Fixed base of a 90 kg picking robot that hangs from a cell frame. Origin at the centre, seen from above, mm. The first five items repeat every 120°.
- Drive bracket below, foot 67 × 148 centred on (−66.5,−200): M10 at x −48 and −88, y −155 and −245; 8 mm dowels at (−68,−168) and (−68,−232). It brings up to 500 N m about its shoulder axis.
- Lid, screwed from below: M6 at (−135,−240), (−180,−236), (−213,−131).
- Flat frame above: M16 at (−150,−175), (−135,−130). Lifting eye M12 at (−201,−110).
- Guard below: M5 at (±40,−104).
- An arm swings up at x −30 to 34, beyond y −240.
- Drive unit above, in axes turned 30° clockwise: M8 at (28,±75), (−85,0); 6 mm dowels (55,±50); 80 mm bodies pass at (−39.5,±56.3), cables through a 60 mm hole at (38,0); M5 earth screws (7,±88).
- The three shoulder axes share one plane.
- 100 a year.

The plate has to carry three drives in one plane and lie flat against a frame. It stands still, so I spend mass on stiffness: mild steel, 20 thick, laser-cut, then drilled and tapped. An M16 thread gets 1.25 diameters of steel without inserts.

A laser-cut plate isn't flat enough for the brackets. Their three seats are milled 1.5 deep in one set-up, with 2 mm of margin round each foot.

The M10 heads sit in counterbores 18 wide and 11 deep. That sinks a 10 mm head on a 1 mm washer flush, so the frame lies flat, and leaves 20 − 11 − 1.5 = 7.5 mm under the head. Pressed dowels fix each bracket's direction.

The outline has three lobes, which hold the bracket and frame bolts. Between them the edge steps back to y = −212, well clear of the rising arm. Openings of 84 let the 80 mm drive bodies through.

The model, in CadQuery:

```python
"""Base plate. The brackets' three seats are milled in one set-up: they keep the shoulder axes in one plane."""

from math import cos, hypot, pi, radians, sin, tan
import cadquery as cq

SHOULDER_R = 200
DRIVE_R, DRIVE_ANGLES = 65, (210, 90)  # the two 80 mm drive bodies, about the drive unit's centre
PITCH = {3: 0.5, 4: 0.7, 5: 0.8, 6: 1, 8: 1.25, 10: 1.5, 12: 1.75, 16: 2}
CLEAR = {3: 3.4, 4: 4.5, 5: 5.5, 6: 6.6, 8: 9, 10: 11}
PRESS = 0.02
PLATE_T = 20
POD_START = -33
LOBE_OUT, LOBE_X, PLATE_EDGE = -58, -198, -12
PLATE_X = -LOBE_X + (PLATE_EDGE - LOBE_OUT) * tan(pi / 6)  # the lobes' ends lie on a hexagon
PLATE_R, LOBE_R, NOTCH_R = 50, 10, 5
BRACKET_BOLTS = [(x, y) for x in (-48, -88) for y in (-45, 45)]
BRACKET_DOWELS = [(-68, y) for y in (-32, 32)]
LID_SCREWS = [(-135, -40), (-180, -36), (-213, 69)]
FRAME_BOLTS, EYE_BOLT = [(-150, 25), (-135, 70)], (-201, 90)
BOLT_SINK_D, BOLT_SINK = 18, 11
SEAT_DEPTH, SEAT_MARGIN, SEAT_R = 1.5, 2, 4  # the brackets' seats
LANTERN_HOLE, CABLE_HOLE, CABLE_HOLE_X = 84, 60, 45
BRACKET_FOOT = 67
BRACKET_W = 148
TAB_SCREW = (40, -104)
HOOD_OFFSET = -7
HOOD_TURN = -30
MOUNT_BOLTS, MOUNT_DOWELS = [(35, -75), (35, 75), (-78, 0)], [(62, -50), (62, 50)]
EARTH_SCREWS = [(14, 88), (14, -88)]


def polar(r, angle, z=0):
    return cq.Vector(r * cos(radians(angle)), r * sin(radians(angle)), z)


def thirds(points):
    """The points, repeated three times about the plate's centre."""
    turns = [2 * pi / 3 * k for k in range(3)]
    return [(x * cos(a) - y * sin(a), x * sin(a) + y * cos(a)) for a in turns for x, y in points]


def at_axes(points):
    """Points given from a shoulder axis, at all three axes."""
    return thirds([(x, y - SHOULDER_R) for x, y in points])


TOP = cq.Workplane("XY", origin=(0, 0, PLATE_T))
HOOD_TOP = cq.Workplane(cq.Plane(polar(HOOD_OFFSET, HOOD_TURN, PLATE_T), polar(1, HOOD_TURN), (0, 0, 1)))
DRIVE_PLACES = [polar(DRIVE_R, angle - HOOD_TURN) for angle in DRIVE_ANGLES]
GUARD_SCREWS = thirds([(side * TAB_SCREW[0], TAB_SCREW[1]) for side in (-1, 1)])


def plate():
    points = [(LOBE_X, LOBE_OUT), (POD_START, LOBE_OUT), (POD_START, PLATE_EDGE), (PLATE_X, PLATE_EDGE)]
    body = cq.Workplane("XY").polyline(at_axes(points)).close().extrude(PLATE_T)
    for (x, y), radius in zip(points, (LOBE_R, NOTCH_R, NOTCH_R, PLATE_R)):
        r = hypot(x, y - SHOULDER_R)  # each kind of corner has its own distance from the centre
        body = body.edges("|Z").filter(lambda e: abs(hypot(e.Center().x, e.Center().y) - r) < 0.01).fillet(radius)
    return body


part = plate()

seat = (
    cq.Workplane("XY", origin=(POD_START - BRACKET_FOOT / 2, -SHOULDER_R, 0))
    .box(BRACKET_FOOT + 2 * SEAT_MARGIN, BRACKET_W + 2 * SEAT_MARGIN, SEAT_DEPTH, centered=(True, True, False))
    .edges("|Z")
    .fillet(SEAT_R)
)
for k in range(3):
    part = part.cut(seat.rotate((0, 0, 0), (0, 0, 1), 120 * k))

part = part.copyWorkplane(TOP).pushPoints(at_axes(BRACKET_BOLTS)).cboreHole(CLEAR[10], BOLT_SINK_D, BOLT_SINK)
for points, d in ((BRACKET_DOWELS, 8 - PRESS), (LID_SCREWS, 6), (FRAME_BOLTS, 16), ([EYE_BOLT], 12)):  # M16 to the cell's frame
    part = part.copyWorkplane(TOP).pushPoints(at_axes(points)).hole(d)

# Blind threads, with the core hole two pitches deeper
for d, depth in ((5, 11), (5 - PITCH[5], 11 + 2 * PITCH[5])):
    part = part.copyWorkplane(cq.Workplane("XY")).pushPoints(GUARD_SCREWS).circle(d / 2).cutBlind(depth)

for places, d in ((DRIVE_PLACES, LANTERN_HOLE), ([(CABLE_HOLE_X, 0)], CABLE_HOLE), (MOUNT_BOLTS, 8), (MOUNT_DOWELS, 6 - PRESS)):
    part = part.copyWorkplane(HOOD_TOP).pushPoints(places).hole(d)
part = part.copyWorkplane(HOOD_TOP).pushPoints(EARTH_SCREWS).cboreHole(5 - PITCH[5], 5, 14, 14 + 2 * PITCH[5])

result = part
```
